We need the top cover for a cargo drone's electronics: 120 a year for four years.

Heights are from the top face of the hub plate, x to the right, y aft. The cover closes on a shell whose rim is at height 0. The rim's outline has corners at (42, 168), (132, 98), (134, 55) and (158, 27), mirrored into all four quarters. A soft gasket, 3 mm thick, lies on the rim and wants squeezing by a third. Six arms leave the shell, one every 60° from the x axis, through collars 52 mm wide. These stand out under the cover's edge, with their tops at height 0.

Six M3 x 6 cap screws with 7 mm nylon sealing washers, 0.5 thick, enter tapped holes in the 3 mm plate at (±41, -149), (±117, -56) and (±117, 56). They are driven from above.

Underneath, equipment and leads reach 40 mm high within 85 mm of the middle line and 65 mm fore and aft of the centre, and 35 mm high from there to 105 mm. Two satellite aerials, 36 across and 13 high, stand at (0, ±135) and must receive through the cover. It sees rain, sun and rotor wash.

The aerials rule out metal, and the cover needs a crowned top, deep screw wells and a gasket rib in one piece. Injection-moulded ABS gives all three, and 480 covers justify a mould. It is painted against the sun.

The wall is 2.4 mm with 1° of draft, and the mould parts along the skirt's edge. The crown rises to about 67 mm above the plate, which clears the equipment, sheds rain and stiffens the thin wall. A valley and a shoulder run each side of its spine.

Six drafted wells stand on the plate itself, so the screws clamp plastic against metal and don't bend the cover. Each well has a 2.4 mm floor, which lets the M3 x 6 screw use the plate's full 3 mm. Its hole is 3.6 mm, to allow for shrinkage.

A rib round the inside ends 2 mm above the rim and presses the gasket from 3 to 2 mm. The skirt stands 2 mm outside the shell and drops lower at the nose. Elsewhere its edge is at height 1 mm, which leaves a 1 mm gap above the arms' collars. With the edge at height 0, a skirt a few tenths too long would meet them before the wells reach the plate, and the screws would then bend the cover. The edge still covers the upper half of the pressed gasket. The drop at the nose ends 58 mm from the middle line, as the front arms' collars cross the skirt from about 60 mm outward.

CAD program (CadQuery, mm):

```python
"""Canopy. The top face of the hub plate is at z = 27."""

import math
import cadquery as cq

HUB_CORNERS = [(42, 168), (132, 98), (134, 55), (158, 27)]  # one quarter of the lower shell
SHELL_TOP = 27
DRAFT = 1
CANOPY_WELL_D = 7.4
WELL_FLOOR = 2.4
WELL_HOLE = 3.6  # ISO 273 coarse, as the mouldings' shrinkage scatters
GASKET_T, GASKET_SQUEEZE = 3, 1  # closed-cell sponge
CANOPY_GAP, CANOPY_WALL, CANOPY_CREASE = 2, 2.4, 43
DOME_BASE, DOME_RISE, DOME_X, DOME_Y = 47, 47, 160, 186
HUMP_AT, HUMP_H, HUMP_W, HUMP_L = (84, 12), 12, 32, 62
VALLEY_FROM, VALLEY_TO, VALLEY_DEPTH, VALLEY_W = (122, -92), (30, 95), 11, 24
SKIRT_EDGE = SHELL_TOP + 1  # clear of the arms' collars, whose tops are level with the shell's rim
NOSE_LOW, NOSE_HALF_LOW, NOSE_HALF_TOP = -1, 50, 58  # the drop ends short of the front arms' collars
CANOPY_SCREWS = [(s * x, y) for s in (1, -1) for x, y in ((41, -149), (117, -56), (117, 56))]
PLATE_T = 3
PLATE_GAP = 48
PLATE_OUT = PLATE_GAP / 2 + PLATE_T


def span(x0, x1, y0, y1, z0, z1):
    return cq.Workplane("XY", origin=(x0, y0, z0)).box(x1 - x0, y1 - y0, z1 - z0, centered=False)


def hub_outline(grow=0.0, z=0.0):
    half = [(x, -y) for x, y in HUB_CORNERS] + HUB_CORNERS[::-1]
    points = half + [(-x, -y) for x, y in half]
    wire = cq.Wire.makePolygon([cq.Vector(x, y, z) for x, y in points], close=True)
    return wire.offset2D(grow, "intersection")[0] if grow else wire


def loft(sections, ruled=False):
    return cq.Workplane(obj=cq.Solid.makeLoft(sections, ruled))


def dome_height(x, y):
    """The canopy's crown: a dome with a valley and a shoulder each side of its spine."""
    (x0, y0), (x1, y1) = VALLEY_FROM, VALLEY_TO
    height = DOME_BASE + DOME_RISE * (1 - (x / DOME_X) ** 2 - (y / DOME_Y) ** 2)
    fade = 0.45 + 0.55 * math.exp(-((x / 110) ** 4 + (y / 120) ** 4))
    for side in (x, -x):
        off = ((side - x0) * (y1 - y0) - (y - y0) * (x1 - x0)) / math.dist(VALLEY_FROM, VALLEY_TO)
        height -= VALLEY_DEPTH * fade * math.exp(-(off / VALLEY_W) ** 2 - (max(y - y1, 0) / 40) ** 2)
        height += HUMP_H * math.exp(-((side - HUMP_AT[0]) / HUMP_W) ** 2 - ((y - HUMP_AT[1]) / HUMP_L) ** 2)
    return height


def drafted(z):
    """How far the draft moves a moulded wall between the shell's rim and this height."""
    return (z - SHELL_TOP) * math.tan(math.radians(DRAFT))


def canopy_body(wall):
    """The canopy as a solid; with a wall, the room inside it."""
    grow, low, crease = CANOPY_GAP + CANOPY_WALL - wall, NOSE_LOW - 2 - wall, CANOPY_CREASE - 0.4 * wall
    steps = range(-180, 181, 15)
    crown = cq.Face.makeSplineApprox(
        [[cq.Vector(x, y, dome_height(x, y) - 1.1 * wall) for x in steps] for y in steps],
        tol=0.05,
        minDeg=3,
        maxDeg=3,
    )
    peak = hub_outline(grow).scale(0.62).translate(cq.Vector(0, 0, crease + 60))
    body = loft(
        [hub_outline(grow - drafted(low), low), hub_outline(grow - drafted(crease), crease), peak],
        ruled=True,
    )
    return body.cut(cq.Workplane(obj=cq.Solid.extrudeLinear(crown, cq.Vector(0, 0, 120))))


def under_canopy():
    """All that lies below the skirt's edge, which comes down at the nose only; the wells' feet, which stand lower, are spared."""
    nose = [
        (-220, SKIRT_EDGE),
        (-NOSE_HALF_TOP, SKIRT_EDGE),
        (-NOSE_HALF_LOW, NOSE_LOW),
        (NOSE_HALF_LOW, NOSE_LOW),
        (NOSE_HALF_TOP, SKIRT_EDGE),
        (220, SKIRT_EDGE),
        (220, -40),
        (-220, -40),
    ]
    feet = cq.Workplane("XY").add(hub_outline(z=SHELL_TOP)).toPending().extrude(5)
    return (
        cq.Workplane("XZ")
        .polyline(nose)
        .close()
        .extrude(220)
        .union(span(-220, 220, -130, 220, -40, SKIRT_EDGE))
        .cut(feet)  # room for the wells' feet
    )


def well(x, y, z, d, length):
    """A drafted boss or pin, from its narrow end."""
    return cq.Solid.makeCone(
        d / 2,
        d / 2 + length * math.tan(math.radians(DRAFT)),
        length,
        cq.Vector(x, y, z),
        cq.Vector(0, 0, 1),
    )


CANOPY_WELLS = [(x, y, PLATE_OUT + WELL_FLOOR, CANOPY_WELL_D, 70) for x, y in CANOPY_SCREWS]

outer, room = canopy_body(0), canopy_body(CANOPY_WALL)
tip, flare = SHELL_TOP + GASKET_T - GASKET_SQUEEZE, drafted(SHELL_TOP + 20)

bosses = (
    loft([hub_outline(-0.5, tip), hub_outline(flare - 0.5, tip + 40)])  # a rib presses the gasket
    .cut(loft([hub_outline(-1.9, tip), hub_outline(-flare - 1.9, tip + 40)]))
    .union(cq.Workplane("XY").newObject([well(x, y, PLATE_OUT, CANOPY_WELL_D + 3.6, 70) for x, y in CANOPY_SCREWS]))
)
screw_holes = (
    cq.Workplane("XY", origin=(0, 0, PLATE_OUT))
    .pushPoints(CANOPY_SCREWS)
    .circle(WELL_HOLE / 2)
    .extrude(WELL_FLOOR)
)

result = (
    outer.cut(room.cut(bosses))
    .cut(under_canopy())
    .cut(cq.Workplane("XY").newObject([well(*sizes) for sizes in CANOPY_WELLS]))
    .cut(screw_holes)
)
```
